This crank turns on a robot's shoulder axis and pulls a link that moves the forearm. Datum: shoulder axis; y along it, x and z across, in mm.

- Reducer: face at y 165, Ø320 spigot, Ø304 body 40 deep; 24 M12 on Ø360.
- Support bearing: Ø140 outer ring, y 34.5 to 60.5, free endwise; Ø100 seal, y 14 to 24.
- Link pin: Ø60 at x −370, z −20. Link eye Ø116, 66 wide, centred on y 40; pin flange Ø100 with four M8 on Ø82.
- Two crush blocks, 60 long and 35 high, on a face at y 163, radius 217. Their outer ends lie at 192° and 254° from x toward z; each pushes with up to 185 kN.
- A Ø36 stop cup meets the crank 72 above the pin at y 94.
- Below y 9, the lower arm's web needs the space within 85 of the axis.
- Peak: 17,500 Nm; link pull 112 kN.
- 300 a year.

The hub lies beside the fork along the axis. It brings the torque, while the fork's 112 kN must pass to the bearing nave. One ductile iron sand casting joins them without welds in the load path.

The fork has two 23 mm plates, 72 mm apart, which leaves 3 mm beside each face of the link. The far plate runs straight to the nave. The near plate cannot, because the arm's web needs that space, so it ends 90 mm short of the axis. A thick web ties it to the far plate and the nave instead. A round core, 46 mm wide at its mouth and 84 mm deep, turns this web into a box and avoids a heavy lump of iron. As drawn, the inside corners where plates, web, nave and hub meet are sharp, and the link's repeated pull could start cracks there. They need 8 mm cast fillets before the pattern is made; these still clear the link and the arm's web.

The rim is 25 mm thick. An abutment cast between the two crush blocks has milled ends, so the blocks push on it and not on their screws. Spare M12 holes at 15° steps take optional stops. An anvil above the pin meets the stop cup.

CAD program (build123d, mm):

```python
"""Crank."""

import math
from functools import cache, partial
from typing import NamedTuple
from build123d import *

CRANK_RADIUS, CRANK_DROP, LINK_Y = 370, 20, 40
TRAVEL = {"J1": (-185, 185), "J2": (-75, 76), "J3": (-134, 90), "J4": (-360, 360), "J5": (-125, 125), "J6": (-360, 360)}
STOCK = 4
DRAFT = 1.5
LEAD_IN = 0.6
PRESS = 0.02
PITCH = {3: 0.5, 4: 0.7, 5: 0.8, 6: 1, 8: 1.25, 10: 1.5, 12: 1.75, 16: 2, 20: 2.5, 24: 3}
TAP_DRILL = {3: 2.5, 4: 3.3, 5: 4.2, 6: 5, 8: 6.8, 10: 8.5, 12: 10.2, 16: 14, 24: 21}
CLEARANCE = {3: 3.4, 4: 4.5, 5: 5.5, 6: 6.6, 8: 9, 10: 11, 12: 13.5, 16: 17.5, 20: 24}
SPOT_FACE = {5: 10, 6: 16, 8: 15, 10: 18, 12: 20, 16: 26, 20: 42}
BEARINGS = {"32016": (80, 125, 29), "32010": (50, 80, 20), "N216": (80, 140, 26), "6012": (60, 95, 18), "NCF2916": (80, 110, 19),
            "6906": (30, 47, 9), "6903": (17, 30, 7), "6703": (17, 23, 4)}  # a ball bearing is pressed on one ring only, and has C3 clearance
CAGE_ROOM = 6
SEALS = {"Large seal": (80, 100, 10), "Pivot seal": (75, 100, 10), "Small seal": (60, 80, 8), "Hub seal": (55, 80, 8), "Tube seal": (42, 62, 8),
         "Yoke seal": (80, 100, 7)}
PIVOT_BEARINGS = {"32016": 26, "N216": 29.5}
PIVOT_CORES = {name: BEARINGS[name][1] - 9 for name in PIVOT_BEARINGS}  # the cast bore, and the bore of the shoulder behind the outer ring
DRIVE_FACE, RIM_THICK, RIM_PARTING, STOP_CIRCLE = 165, 27, -5, 217
HUB_OUTLET = (135, 250)  # radius and angle of the grease outlet behind each shoulder reducer
DRIVE_HUB = [(0, -67), (174, -67, 14), (196, -27, 10), (229.4, -27, 3), (230, RIM_PARTING), (229.9, -2, 2), (200, -2), (198, 4), (156, 4), (154.5, -45, 4), (0, -45)]
WEB_FACE = 5
CRANK_NAVE = [(38, 10), (86, 10, 5), (88, 100), (110, 100), (110, 118), (PIVOT_CORES["N216"] / 2, 118), (PIVOT_CORES["N216"] / 2, 35), (38, 35)]
FORK_IN = 36
FORK_OUT = 59
EYE_R = 58
CRANK_ROOTS, CRANK_BRIDGE = [(-160, -8, 70), (0, 0, 84)], (-122, -60, -58, 38)
CRANK_HEEL, CRANK_HEEL_ARC = (150, 182, 97, 114), (40, 157)  # fills the wedge between far plate and dish
CRANK_WEB = [(-237, -50, 6), (-118, -62, 20), (-92, -30, 30), (-92, 14, 30), (-120, 46, 15), (-210, -24, 40), (-237, -24, 6)]
CRANK_POCKET, CRANK_POCKET_AT = [(0, 0), (23, 0), (20, -84, 10), (0, -84)], (-132, -14)
RIM_PAD, RIM_PAD_ARC, RIM_PAD_ANGLES = (190, 226, -RIM_THICK - 2, -RIM_THICK + 2), 14, (15, -60)
OVERTRAVEL = 1
STOP_BLOCK, ABUTMENT = (28, 60, 35), (206.5, 234, 250)
STOP_LUGS = {"J2": ((31, 45), (262, 276)), "J3": ((43, 57), (345, 359))}  # from angle to angle
ANVIL = (56, 36, 4)
ANVIL_REACH = 72
X, Y, Z = Vector(1, 0, 0), Vector(0, 1, 0), Vector(0, 0, 1)
SIDES = (-1, 1)
CUT = Mode.SUBTRACT


def on(out, x=0, y=0, z=0):
    """The plane through a point that looks along out."""
    return Plane((x, y, z), x_dir=Y if out.X else X, z_dir=out)


def spot(plane, u, v):
    """A point of the plane; u and v run along the piece's other two axes, whichever way the plane looks."""
    return plane.origin + plane.x_dir * u + (Y if plane.z_dir.Z else Z) * v


def at(plane, u, v):
    return Plane(spot(plane, u, v), x_dir=plane.x_dir, z_dir=plane.z_dir)


def polar(r, angle, centre=(0, 0)):
    return centre[0] + r * math.cos(math.radians(angle)), centre[1] + r * math.sin(math.radians(angle))


def circle_of(r, count, first=0):
    return [polar(r, first + 360 * k / count) for k in range(count)]


def four(u, v, *radius):
    return [(u, v, *radius), (-u, v, *radius), (-u, -v, *radius), (u, -v, *radius)]


def oblong(wide, high, radius=0):
    return four(wide / 2, high / 2, radius)


def between(u0, u1, v0, v1, radius=0):
    return [(u0, v0, radius), (u1, v0, radius), (u1, v1, radius), (u0, v1, radius)]


def outline(corners, plane=Plane.XY):
    """The face inside the corners, each rounded by its radius."""
    points, runs = [spot(plane, *c[:2]) for c in corners], []
    for k, corner in enumerate(corners):
        here, radius = points[k], corner[2] if len(corner) > 2 else 0
        back, ahead = (points[k - 1] - here).normalized(), (points[(k + 1) % len(points)] - here).normalized()
        half = math.radians(back.get_angle(ahead)) / 2
        leg, sag = radius / math.tan(half), radius / math.sin(half) - radius
        runs.append([here + back * leg, here + (back + ahead).normalized() * sag, here + ahead * leg] if radius else [here])
    edges = []
    for run, following in zip(runs, runs[1:] + runs[:1]):
        if len(run) > 1:
            edges.append(Edge.make_three_point_arc(*run))
        edges.append(Edge.make_line(run[-1], following[0]))
    return Face(Wire(edges))


def slab(corners, plane, high):
    """The outline, extruded from the plane."""
    return Solid.extrude(outline(corners, plane), plane.z_dir * high)


def inset(corners, by):
    """The same outline, moved inward."""
    points = [Vector(*c[:2]) for c in corners]
    hand = math.copysign(1, sum(a.cross(b).Z for a, b in zip(points, points[1:] + points[:1])))
    moved = []
    for k, here in enumerate(points):
        a, b = (Z.cross(run.normalized()) * hand for run in (here - points[k - 1], points[(k + 1) % len(points)] - here))
        new = here + (a + b) * (by / (1 + a.dot(b)))
        moved.append((new.X, new.Y, *corners[k][2:]))
    return moved


def drafted(corners, plane, high, edge=0, draft=DRAFT):
    """The outline, drawn up from the plane with draft; edge rounds its far end."""
    with BuildPart() as part:
        loft([outline(corners, plane), outline(inset(corners, high * math.tan(math.radians(draft))), plane.offset(high))], ruled=True)
        if edge:
            fillet(part.faces().sort_by(Axis(plane.origin, plane.z_dir * high))[-1].edges(), edge)
    return part.part


def turned(profile, plane=Plane.XY, arc=360, start=0):
    """A profile of (radius, height), revolved about the plane's normal."""
    return Solid.revolve(outline(profile, on(-Y)), arc, Axis.Z).moved(plane.location * Rot(0, 0, start))


def rod(d, plane, start, end):
    return Solid.make_cylinder(d / 2, end - start, plane.offset(start))


def hull(circles, grow=0):
    """Corners of the belt round circles (u, v, radius), given anticlockwise."""
    normals = [math.degrees(math.atan2(b[1] - a[1], b[0] - a[0]) - math.acos((a[2] - b[2]) / math.dist(a[:2], b[:2])))
               for a, b in zip(circles, circles[1:] + circles[:1])]
    corners = []
    for k, (u, v, r) in enumerate(circles):
        sweep = (normals[k] - normals[k - 1]) % 360
        count = math.ceil(sweep / 150)
        reach = (r + grow) / math.cos(math.radians(sweep / count / 2))
        corners += [(*polar(reach, normals[k - 1] + sweep * (i + 0.5) / count, (u, v)), r + grow - 0.5 * (count - 1)) for i in range(count)]
    return corners


class Holes(NamedTuple):
    """Like holes that go into a plane; deep is to the end of the full diameter."""
    plane: Plane
    spots: list
    d: float
    deep: float
    tap: int = 0
    thread: float = 0
    kind: str = "drilled"  # or "flat", "reamed"

    def solids(self):
        r, mouth = self.d / 2, (self.tap or self.d) / 2
        step = [(mouth, -self.thread), (r, -self.thread)] if self.tap else []
        one = turned([(0, 1), (mouth, 1), *step, (r, -self.deep), (0, -self.deep - (0 if self.kind == "flat" else 0.6 * r))])
        return [one.moved(at(self.plane, *s).location) for s in self.spots]

    def threads(self):
        mouths = [spot(self.plane, *s) for s in self.spots if self.tap]
        return [thread(False, self.tap, PITCH[self.tap], p, p - self.plane.z_dir * self.thread) for p in mouths]


def thread(male, d, pitch, start, end):
    return {"male": male, "d": d, "pitch": pitch, "from": list(start), "to": list(end)}


def tapped(plane, spots, size, deep):
    return Holes(plane, spots, TAP_DRILL[size], deep + 2 * PITCH[size], size, deep)


class Bolts(NamedTuple):
    """A pattern of cap screws. A joint is the plane where the two pieces meet, looking toward the heads."""
    size: int
    length: int
    grip: float
    spots: list

    def clear(self, joint, sunk=0):
        """Clearance holes, under counterbores if the heads are sunk."""
        seats = [Holes(joint.offset(self.grip + sunk), self.spots, SPOT_FACE[self.size], sunk, kind="flat")] if sunk else []
        return [*seats, Holes(joint.offset(self.grip), self.spots, CLEARANCE[self.size], self.grip + 0.5)]

    def tapped(self, joint, through=0):
        return tapped(joint, self.spots, self.size, (through or self.length - self.grip) + 2 * PITCH[self.size])


class Dowel(NamedTuple):
    """The diamond pin that clocks a piloted joint; half of it stands in each piece."""
    d: int
    length: int
    spot: tuple

    def hole(self, face, through=0):
        return Holes(face, [self.spot], self.d, through or self.length / 2 + 3, kind="reamed")


class Seat(NamedTuple):
    """A milled round face, bore or spigot: all is cut away within d and outside spigot, from above the plane to deep under it."""
    name: str
    plane: Plane
    d: float
    deep: float = 0
    free: float = 0  # the diameter that is open before the cut
    above: float = 0
    spigot: float = 0
    fit: bool = True

    def chamfered(self):
        return self.fit and not self.above

    def solids(self):
        r, inner, top = self.d / 2, self.spigot / 2, self.above + 0.5
        mouth = [(r, -LEAD_IN), (r + LEAD_IN + top, top)] if self.chamfered() else [(r, top)]
        return [turned([(inner, top), (inner, -self.deep), (r, -self.deep), *mouth], self.plane)]


def housing(bearing):
    """The bore for a bearing's outer ring: it slides in where the inner ring runs, and is pressed in where the joint only swings."""
    return BEARINGS[bearing][1] - {"32016": 2 * PRESS, "N216": 2 * PRESS, "32010": PRESS}.get(bearing, 0)


def cored(seat, above=0):
    """The cast hole of a through bore, which flares into a lead-in at its far end."""
    r, far = seat.free / 2, -seat.deep - 0.5
    return turned([(0, above), (r, above), (r, far + STOCK + 1), (r + STOCK + 1, far), (0, far)], seat.plane)


def facing(name, plane, d, free=0, above=STOCK):
    return Seat(name, plane, d, 0, free, above, fit=False)


def recess(name, plane, d, deep, free=0):
    return Seat(name, plane, d, deep, free, fit=False)


class Flat(NamedTuple):
    """A milled flat: the stock over a rectangle of the plane is cut away."""
    name: str
    plane: Plane
    span: tuple

    def solids(self):
        return [slab(between(*self.span), self.plane, STOCK + 2)]


def machine(features):
    """Cuts the features from the part that is being built."""
    add([solid for feature in features for solid in feature.solids()], mode=CUT, clean=False)


CASE_BOLTS = Bolts(12, 70, 50, circle_of(180, 24, 7.5))
STOP_SCREW = Bolts(8, 55, STOP_BLOCK[2], [(0, 0)])
PIN_SCREWS = Bolts(8, 20, 8, circle_of(41, 4, 45))
DOWELS = {  # one in each face of each reducer
    ("J1", "case"): Dowel(10, 36, (218, 0)), ("J1", "carrier"): Dowel(10, 36, polar(170, 5)),
    ("Shoulder", "case"): Dowel(10, 36, (-180, 0)), ("Shoulder", "carrier"): Dowel(10, 36, polar(133, 45)),
    ("J4", "case"): Dowel(8, 20, (134, 0)), ("J4", "carrier"): Dowel(8, 20, (96, 0)),
    ("J5", "case"): Dowel(8, 20, polar(110, 10)), ("J5", "carrier"): Dowel(8, 20, (61, 0)),
    ("J6", "case"): Dowel(8, 20, (-94, 0)), ("J6", "carrier"): Dowel(8, 20, (56, 0)),
}
PIN = (-CRANK_RADIUS, -CRANK_DROP)


def grease_port(plane, spots, deep):
    """M10 ports into a grease room."""
    return Holes(plane, spots, TAP_DRILL[10], deep, 10, 13)


def pivot_seats(ear, mouth, bearing):
    """Bearing seat, shoulder, room for the cage and seal seat round a stub shaft that stands on the face ear."""
    shoulder, core = PIVOT_BEARINGS[bearing], PIVOT_CORES[bearing]
    floor = shoulder - CAGE_ROOM
    return [recess("bearing passage", ear.offset(mouth), BEARINGS[bearing][1] + 5, mouth - 58, core),
            Seat("bearing seat", ear.offset(58), housing(bearing), 58 - shoulder, 76), recess("cage room", ear.offset(shoulder), core, CAGE_ROOM, 76),
            Seat("seal seat", ear.offset(floor), SEALS["Pivot seal"][1], floor - 9, 76), recess("shaft clearance", ear.offset(9), 86, 5, 76)]


def fork_features():
    """The bore and screw holes for a link pin."""
    face = at(on(Y, y=LINK_Y + FORK_OUT), *PIN)
    return [facing("pin face", face, 106, 52), Seat("pin bore", face, 60, 2 * FORK_OUT - 0.5, 52), PIN_SCREWS.tapped(face)]


ARM_DRIVE, CRANK_DRIVE = on(-Y, y=-DRIVE_FACE), on(Y, y=DRIVE_FACE)
DRIVES, ARM_WEB_FACE = {"J2": ARM_DRIVE, "J3": CRANK_DRIVE}, on(Y, y=WEB_FACE)
ANVILS = [on(Z * -side, PIN[0], LINK_Y + FORK_IN + ANVIL[1] / 2, PIN[1] - side * ANVIL_REACH) for side in SIDES]


def hub_outlet(face):
    return grease_port(on(-face.z_dir, *face.offset(DRIVE_HUB[0][1]).origin), [polar(*HUB_OUTLET)], 24)


def stop_seats(axis):
    """The middles of the two stop blocks on a rim; the far end of each meets its lug squarely."""
    low, high = TRAVEL[axis] if axis == "J3" else (-end for end in TRAVEL[axis][::-1])
    ends, rim = (STOP_LUGS[axis][0][1] - low + OVERTRAVEL, STOP_LUGS[axis][1][0] - high - OVERTRAVEL), DRIVES[axis].offset(-2)
    return [Plane(spot(rim, *polar(STOP_BLOCK[1] / 2, end - side * 90, polar(STOP_CIRCLE, end))), x_dir=spot(on(Y), *polar(1, end)), z_dir=rim.z_dir)
            for side, end in zip(SIDES, ends)]


def abutment_faces(axis):
    """The milled ends of the abutment, which the stop blocks lie against."""
    seats, (wide, long, high) = stop_seats(axis), STOP_BLOCK
    outs = [seat.y_dir * math.copysign(1, seat.y_dir.dot(seat.origin - other.origin)) for seat, other in zip(seats, seats[::-1])]
    span = ABUTMENT[0] - STOP_CIRCLE - 1.5, wide, *sorted((0, (high + 1) * DRIVES[axis].z_dir.Y))
    return [Flat("abutment", Plane(seat.origin - out * long / 2, x_dir=seat.x_dir, z_dir=out), span) for seat, out in zip(seats, outs)]


def abutment(axis):
    """It stands on the rim between the two stop blocks, and bulges past the rim's edge."""
    inner, outer, crest = ABUTMENT
    a, b = ([spot(face.plane.offset(STOCK / 2), r - STOP_CIRCLE, 0) for r in (inner, outer)] for face in abutment_faces(axis))
    middle = math.degrees(math.atan2(a[0].Z + b[0].Z, a[0].X + b[0].X))
    corners, parting = [*[(p.X, p.Z) for p in a], (*polar(crest, middle), 60), *[(p.X, p.Z) for p in b[::-1]]], DRIVES[axis].offset(RIM_PARTING)
    return [drafted(corners, parting, STOP_BLOCK[2] + 3), drafted(corners, parting, 1 - RIM_THICK - RIM_PARTING, draft=-DRAFT)]


def drive_hub_features(axis, spare_angles):
    """The holes at 15 degree steps for optional stops, the seat of a shoulder reducer, and the seats of the stop blocks."""
    face = DRIVES[axis]
    return [tapped(face.offset(-2), [polar(STOP_CIRCLE, angle) for angle in spare_angles], 12, RIM_THICK + 4),
            facing("reducer face", face, 404, 312), Seat("reducer pilot", face, 320, 14, 312), CASE_BOLTS.tapped(face), DOWELS["Shoulder", "case"].hole(face),
            *[STOP_SCREW.tapped(at(face.offset(-2), seat.origin.X, seat.origin.Z), RIM_THICK) for seat in stop_seats(axis)], *abutment_faces(axis)]


CRANK_FEATURES = [*drive_hub_features("J3", range(-90, 136, 15)), *pivot_seats(ARM_WEB_FACE, 115, "N216"), *fork_features(), CRANK_OUTLET := hub_outlet(CRANK_DRIVE)]
CRANK_POCKET_MOUTH = at(on(-Y, y=LINK_Y - FORK_OUT), *CRANK_POCKET_AT)


def fork_plates(near, far, anvil, form=slab):
    """The two plates that take a link's eye between them, with the pad under the pin's head and the anvil for the linkage's stop."""
    thick = FORK_OUT - FORK_IN
    return [form(near, on(-Y, y=LINK_Y - FORK_IN), thick), form(far, on(-Y, y=LINK_Y + FORK_OUT), thick),
            rod(102, at(on(Y, y=LINK_Y + FORK_OUT), *PIN), -5, STOCK), slab(oblong(*ANVIL), anvil, 54 - ANVIL_REACH)]


def pin_core():
    return cored(fork_features()[1], STOCK)


@cache
def crank_casting():
    near, far = (hull([(*PIN, EYE_R), root]) for root in CRANK_ROOTS)
    inside = on(-Y, y=LINK_Y + FORK_IN + 1)
    with BuildPart() as part:
        add(fork_plates(near, far, ANVILS[0], partial(drafted, draft=1.1)))
        add([drafted(CRANK_WEB, inside, 2 * FORK_IN + 2), drafted(between(*CRANK_BRIDGE), inside, inside.origin.Y - CRANK_NAVE[0][1])])
        add([turned(DRIVE_HUB, CRANK_DRIVE), turned(between(*CRANK_HEEL), on(Y), *CRANK_HEEL_ARC), *abutment("J3")])
        add([turned(between(*RIM_PAD), CRANK_DRIVE, RIM_PAD_ARC, -angle - RIM_PAD_ARC / 2) for angle in RIM_PAD_ANGLES])
        add([rod(PIVOT_CORES["N216"], on(Y), 0, 130), pin_core(), turned(CRANK_POCKET, CRANK_POCKET_MOUTH)], mode=CUT)
        add(turned(CRANK_NAVE, on(Y)))
    return part.part


with BuildPart() as part:
    add(crank_casting())
    machine(CRANK_FEATURES)

result = part.part
```
